- Carries CO2 and solvent across the gap between a pressure vessel and a valve that is screwed into it. The valve must seal wherever its thread is stopped.
- Two reamed 8 mm bores face each other on one axis, one in the vessel and one in the valve's tail. Each is 7 mm deep, and its first 0.9 mm widens to 9 mm.
- The gap between their mouths is anything from 2.1 to 4.8 mm, which is two turns of the valve.
- A passage, 3.5 mm or wider, goes on from the floor of each bore.
- An EPDM O-ring, 5.5 mm bore and 1.5 mm cord, is available for each end.
- Pressure: 83 bar in use, 172 bar at proof. Both bores are brass.
- Three per dryer, 360 a year.

A seal on the valve's shoulder would fix its angle. A loose tube with an O-ring at each end seals on the bore walls instead, so the valve can move along the axis without changing the squeeze.

The length follows from the gap. At 2.1 mm the bores leave 16.1 mm between their floors, so the insert is 16 mm long. At 4.8 mm, pushed fully to one side, its other end still sits 4.2 mm deep. The groove is 1.2 mm from the end, which keeps the ring past the widened mouth.

The grooves are 5.5 mm in diameter and 2 mm wide, and squeeze the cord by 17%. At 7.94 mm the body leaves only 0.03 mm a side for the rubber to creep into.

A 3 mm bore leaves 1.25 mm of wall under the grooves: 17.2 × (2.75² + 1.5²)/(2.75² − 1.5²) = 32 MPa. It is turned from 316 stainless, which resists the solvents and slides in brass without galling.

CAD program (build123d, mm):

```python
"""Port insert."""

from build123d import *

EDGE = 0.5
FINE_EDGE = 0.3
SEAT_D = 3
GLAND_W = 2
INSERT_D = 7.94
INSERT_L = 16
INSERT_LAND = 1.2
INSERT_GROOVES = [INSERT_LAND, INSERT_L - INSERT_LAND - GLAND_W]
PORT_RING = (5.5, 1.5)
CUT = Mode.SUBTRACT


def barrel(d, z0, z1, edge=EDGE):
    """The outline of a cylinder with both edges chamfered."""
    return [(d - 2 * edge, z0), (d, z0 + edge), (d, z1 - edge), (d - 2 * edge, z1)]


def turned(outline, mode=Mode.ADD):
    """Revolves an outline of (diameter, z) about z."""
    with BuildSketch(Plane.XZ) as section:
        Polygon((0, outline[0][1]), *[(d / 2, z) for d, z in outline], (0, outline[-1][1]), align=None)
    revolve(section.sketch.faces(), Axis.Z, mode=mode)


def rod(d, z0, z1, mode=Mode.ADD):
    with Locations((0, 0, (z0 + z1) / 2)):
        Cylinder(d / 2, abs(z1 - z0), mode=mode)


def bore(d, z0, z1):
    rod(d, z0, z1, CUT)


def waist(from_d, d, z0, z1):
    """Turns a groove in a round piece."""
    bore(from_d + 1, z0, z1)
    rod(d, z0, z1)


INSERT = barrel(INSERT_D, 0, INSERT_L, FINE_EDGE)

with BuildPart() as insert:  # floats between vessel and valve, with an O-ring in the bore of each
    turned(INSERT)
    for z in INSERT_GROOVES:
        waist(INSERT_D, PORT_RING[0], z, z + GLAND_W)
    Hole(SEAT_D / 2)

result = insert.part
```
